Tall brush has to be bent forward before our mower's flails reach it. A bar across the front does that, and I'd like you to design its main member. It stands in two sockets, one at each end of the head, with parallel axes 1,244 mm apart. Each socket has a 25.9 mm bore, is 86 mm deep, and clamps with two M8 bolts, 18 and 68 mm up from its foot. Both sockets lean 26° forward, and every height here is measured along them.

Two cross rails of 22.2 mm tube will be welded between the uprights, with axes 127 and 234 mm from the socket's foot. The brush should meet the top member at least 300 mm up. Above 375 mm it would come too near the machine's overall height when the head is raised.

Allow 1,000 N across the top, shared by both uprights. If someone drives into a tree at the full 3.5 kN it may bend, but it must be easy to replace. 300 a year.

One bent tube does the job of two uprights and a top bar, with no welded corners to crack or snag stems. I use 25.4 × 1.6 mm mild steel tube, which slides into the 25.9 mm sockets with 0.5 mm of play for the clamp bolts to take up.

The top member's axis is 338 mm above the socket's foot, so its upper edge is at 351 mm, inside the limit. The two bends have a 55 mm centreline radius, just over twice the diameter, and are made on a mandrel to keep the thin wall round. The uprights stay straight up to 283 mm, which clears the upper rail's joint.

At 500 N per upright, 252 mm above the socket's mouth, the tube sees about 188 MPa. It yields near 1.2 kN in total, so a tree will bend it. Four clamp bolts then release it.

CAD program (CadQuery, mm):

```python
"""Push hoop, drawn flat: x runs across the head, y up the uprights from the sockets' feet."""

import cadquery as cq

T5 = 4.76
HEAD_Y = 600
HEAD_OUT = HEAD_Y + T5
BAR_D = 25.4
BAR_WALL = 1.6
BAR_R = 55
BAR_H = 338
SOCKET_D = 34.925
BAR_Y = HEAD_OUT + SOCKET_D / 2


def make_push_hoop():
    path = (
        cq.Workplane("XY")
        .moveTo(-BAR_Y, 0)
        .lineTo(-BAR_Y, BAR_H - BAR_R)
        .tangentArcPoint((BAR_R, BAR_R), relative=True)
        .lineTo(BAR_Y - BAR_R, BAR_H)
        .tangentArcPoint((BAR_R, -BAR_R), relative=True)
        .lineTo(BAR_Y, 0)
    )
    return (
        cq.Workplane("XZ", origin=(-BAR_Y, 0, 0))
        .circle(BAR_D / 2)
        .circle(BAR_D / 2 - BAR_WALL)
        .sweep(path)
    )


result = make_push_hoop()
```
